- Turns an air piston's 5.7 mm stroke into 4 mm at each of three gripper jaws, driving them both ways.
- Datum: lower end of the stem, on the axis, z up, jaws open.
- Jaws at 0, 120 and 240°: each has a T-groove leaning 35° inward as it rises, its pulling face at radius 8 at z 24. Groove 2.99 mm deep once nickel-plated and 8.5 mm wide, throat 4 mm, lips 2.2 mm. The wedge is lowered into them.
- Guide: bore 15.975 mm with a seal, in a wall 9 mm thick whose underside is at z 0. Above the wall, the head runs in an 18 mm chamber with three ways for its arms, 8 mm wide and reaching 19.5 mm from the axis.
- Piston: screws in from below with an M12 × 1 nose 10.5 mm long; pilot 12.94 × 1.5 mm, then an O-ring 10.5 × 1.5.
- Fixed tube, 7.98 mm, through the middle.
- Plate above, at z 24.5.
- Load at 7 bar: 528 N up, 422 N down; a blocked jaw pushes sideways.
- 1,500 a year.

Stem and hooks are one piece, so there is no joint between them to work loose. It is turned from 16MnCr5 bar, and the hooks are milled on an indexer. Case hardening and grinding serve the rubbing faces, and hard chrome the stem under its seal.

The stem is 15 mm long: 9 mm of wall plus 5.7 mm of stroke leaves 0.3 mm under the head. Ground to 15.91 mm and chromed to 15.94 mm, it has 0.035 mm of play. A relief under the head lets the wheel run out.

The head is cut down to three arms, 7.5 mm wide and 9 mm high. Each hook is 2.95 mm thick, which leaves 0.02 mm on either face of its plated groove. Its 3.5 mm web passes the throat, and the 2.5 mm undercut clears the lips. A shallow vee under each hook leads the lips in at assembly.

The 8.3 mm bore stays clear of the tube. A 13 mm counterbore takes the piston's pilot and the O-ring.

The model, in CadQuery:

```python
"""Wedge."""

import math
import cadquery as cq

EDGE = 0.3  # general chamfer
SEAM_EDGE = 0.2
DRILL_POINT = 140
LEAD_IN, LEAD_RISE = 1, 0.4  # length and rise of the bevels that seals pass over
STEM_D, STEM_PLAY = 16, 0.09  # 0.035 after coating
FOOT_W = 14
WEDGE_ANGLE = 35
HOOK_ANGLES = (0, 120, 240)
HOOK_R = 8  # radius of the pulling face at the top of the wedge
HOOK_W, HOOK_T, HOOK_PLAY = 7.5, 3, 0.025  # play on each face, 0.02 once the jaw is plated
WEB_W, UNDERCUT_T = 3.5, 2.5
HOOK_LEAD_R, HOOK_LEAD_W, HOOK_LEAD_ANGLE = 13.8, 2, 30  # lead-in under each hook
STEM_L, HEAD_H, HEAD_D, HUB_BLEND = 15, 9, 31, 10
STEM_THREAD, STEM_PITCH, STEM_TAPPED, STEM_DRILLED = 12, 1, 11.5, 13.1
GLAND_D = 13  # takes the piston's pilot and the stem O-ring
RUNOUT_D, RUNOUT_W = 15.4, 1.5  # for the grinding wheel
SLEEVE_BORE_D = 8.3  # wedge and piston slide clear of the centre tube
PILOT_H = 1.5
RELIEF_W = 2
SLOPE = math.tan(math.radians(WEDGE_ANGLE))
GLAND_DEPTH = PILOT_H + RELIEF_W
WEDGE_H = STEM_L + HEAD_H
WEDGE_RAMP = (HOOK_R, 0, WEDGE_H)  # a point of the pulling face, on the wedge


def ramp_plane(point):
    """Square to a hook's slope: x across the jaw, y outward from the pulling face, z up the slope."""
    return cq.Plane(origin=point, xDir=(0, -1, 0), normal=(-SLOPE, 0, 1))


stem, thread, head, way = (STEM_D - STEM_PLAY) / 2, STEM_THREAD / 2, HEAD_D / 2, SLEEVE_BORE_D / 2
gland, runout, drill = GLAND_D / 2, RUNOUT_D / 2, (STEM_THREAD - STEM_PITCH) / 2
drill_end = STEM_DRILLED + (drill - way) / math.tan(math.radians(DRILL_POINT / 2))

# stem and head, bored through and tapped for the piston
wedge = (
    cq.Workplane("XZ")
    .polyline([
        (gland + EDGE, 0), (stem - LEAD_RISE, 0), (stem, LEAD_IN),
        (stem, STEM_L - RUNOUT_W), (runout, STEM_L - RUNOUT_W), (runout, STEM_L),
        (head, STEM_L), (head, WEDGE_H), (way + SEAM_EDGE, WEDGE_H), (way, WEDGE_H - SEAM_EDGE),
        (way, drill_end), (drill, STEM_DRILLED), (drill, STEM_TAPPED), (thread, STEM_TAPPED),
        (thread, GLAND_DEPTH), (gland, GLAND_DEPTH), (gland, 2 * EDGE),
    ])
    .close()
    .revolve(360, (0, 0, 0), (0, 1, 0))
)

# three arms are left of the head
gap = (
    cq.Workplane("XY", origin=(HOOK_W / math.sqrt(3), 0, STEM_L - EDGE))
    .polyline([(0, 0), (HEAD_D / 2, -HEAD_D * math.sqrt(3) / 2), (HEAD_D / 2, HEAD_D * math.sqrt(3) / 2)])
    .close()
    .extrude(HEAD_H + EDGE)
    .edges("<X")
    .fillet(HUB_BLEND)
)
for angle in HOOK_ANGLES:
    wedge = wedge.cut(gap.rotate((0, 0, 0), (0, 0, 1), angle + 60))

# each arm becomes a T-hook: a ramp outside, an undercut on either side of the web
ramp = (
    cq.Workplane(ramp_plane(WEDGE_RAMP))
    .center(0, HOOK_T - HOOK_PLAY + HEAD_H / 2)
    .rect(FOOT_W, HEAD_H)
    .extrude(2 * HEAD_H, both=True)
)
undercut_x = (FOOT_W + WEB_W) / 4
undercut_y = HOOK_PLAY - (UNDERCUT_T + HOOK_PLAY) / 2
undercuts = (
    cq.Workplane(ramp_plane(WEDGE_RAMP))
    .pushPoints([(-undercut_x, undercut_y), (undercut_x, undercut_y)])
    .rect((FOOT_W - WEB_W) / 2, UNDERCUT_T + HOOK_PLAY)
    .extrude(2 * HEAD_H, both=True)
)
# a shallow vee across its underside leads the jaw's lips in behind the pulling face
vee = (
    cq.Workplane("XZ", origin=(HOOK_LEAD_R, 0, STEM_L))
    .polyline([
        (-HOOK_LEAD_W / 2, 0),
        (HOOK_LEAD_W / 2, 0),
        (0, HOOK_LEAD_W / 2 * math.tan(math.radians(HOOK_LEAD_ANGLE))),
    ])
    .close()
    .extrude(HOOK_W, both=True)
)
for angle in HOOK_ANGLES:
    for tool in (ramp, undercuts, vee):
        wedge = wedge.cut(tool.rotate((0, 0, 0), (0, 0, 1), angle))

result = wedge
```
